At two corners of a mobile robot a safety laser scanner, 104 x 82 mm and 0.67 kg, must be held level and steady through shocks of 10 g. Its four M4 screws come down from above at ±44 along and ±33 across from its centre, and two plugs, each 12 mm square, stick out below at 20 mm behind the centre and 11 to either side. The only support is a steel plate 33 mm below the scanner's underside, which reaches from behind the scanner to 24 mm ahead of its centre; at 92 mm behind the centre it offers a width of 60 mm. Four heads of M10 screws, 16 mm across and 10 high, stand on it: two near the middle line, 1 and 103 mm behind the centre, and two 52 mm behind it, 48 and 54 to the sides. The yearly need is 400.

The plate ends short of the scanner's front screws, and a foot under the scanner would hide its own screws, so the stand becomes a Z: a foot on the plate behind the scanner, a short riser, and a shelf that reaches forward under the whole scanner. The foot ends 3 mm short of the rearmost screw head. One laser-cut blank of 4 mm S235 and two bends make it. The 4 mm also takes the M4 threads, so nobody has to hold nuts underneath.

The shelf is as wide as the scanner, 82 mm, but the foot and riser are cut back to 60 to stay on the support. A 20 x 44 window lets both plugs through.

At 10 g upward the scanner pulls with 66 N, 82 mm ahead of the foot's screws, which makes 5.4 N m; the stand's own shelf and riser, 0.3 kg, add 2.1 N m. Together they bend the foot, 47 x 4 mm between its holes and edges, with 7.5 N m, or 60 MPa, so it springs back to level. Two 6.6 mm holes, 36 apart, hold the foot.

The model, in build123d:

```python
"""Scanner stand. The origin lies on the floor below the scanner's centre, with x ahead and z up: the plate's top is at z = 182, the scanner's underside at z = 215."""

from functools import cache
from build123d import *

LEDGE_Z = 262
SCANNER_L = 104
SCANNER_W = 82
SCANNER_Z = 215
SCANNER_SCREWS = [(x, y) for x in (-44, 44) for y in (-33, 33)]
HEAVY_T = 12
FRAME_T = 4
CASTER_H = 170
CASTER_DECK_TOP = CASTER_H + HEAVY_T
STAND_BACK, STAND_FOOT, STAND_FOOT_SCREWS = 62, 30, [(-82, y) for y in (-18, 18)]  # in the scanner's frame
CLEAR = {3: 3.4, 4: 4.5, 5: 5.5, 6: 6.6, 8: 9, 10: 11}  # ISO 273
CUT = Mode.SUBTRACT


def folded(plane, path, t, r):
    """The section of sheet t thick that lies to the left of a path, bent at its corners with inside radius r."""
    points = [Vector(p) for p in path]
    ways = [(b - a).normalized() for a, b in zip(points, points[1:])]
    lefts = [Vector(-w.Y, w.X) for w in ways]
    other = [p + (a + b) * t / (1 + a.dot(b)) for p, a, b in zip(points, [lefts[0], *lefts], [*lefts, lefts[-1]])]
    with BuildSketch(plane) as section:
        Polygon(*points, *reversed(other), align=None)
        for p, q, a, b in zip(points[1:], other[1:], ways, ways[1:]):
            outside, inside = (p, q) if a.cross(b).Z > 0 else (q, p)
            fillet(section.vertices().sort_by_distance(outside)[0], r + t)
            fillet(section.vertices().sort_by_distance(inside)[0], r)
    return section.sketch.faces()[0]


@cache
def make_scanner_stand():
    with BuildPart() as stand:
        path = [(-STAND_BACK - STAND_FOOT, CASTER_DECK_TOP), (FRAME_T - STAND_BACK, CASTER_DECK_TOP), (FRAME_T - STAND_BACK, SCANNER_Z - FRAME_T), (SCANNER_L / 2, SCANNER_Z - FRAME_T)]
        extrude(folded(Plane.XZ, path, FRAME_T, FRAME_T), SCANNER_W / 2, both=True)
        with BuildSketch():
            with Locations((-SCANNER_L / 2, 0)):
                with Locations((0, -SCANNER_W / 2), (0, SCANNER_W / 2)):
                    Rectangle(SCANNER_L, 22, align=(Align.MAX, Align.CENTER))
            with Locations((-20, 0)):
                RectangleRounded(20, 44, 5)
            with Locations(*STAND_FOOT_SCREWS):
                Circle(CLEAR[6] / 2)
            with Locations(*SCANNER_SCREWS):
                Circle(2)
        extrude(amount=LEDGE_Z, mode=CUT)
    return stand.part


result = make_scanner_stand()
```
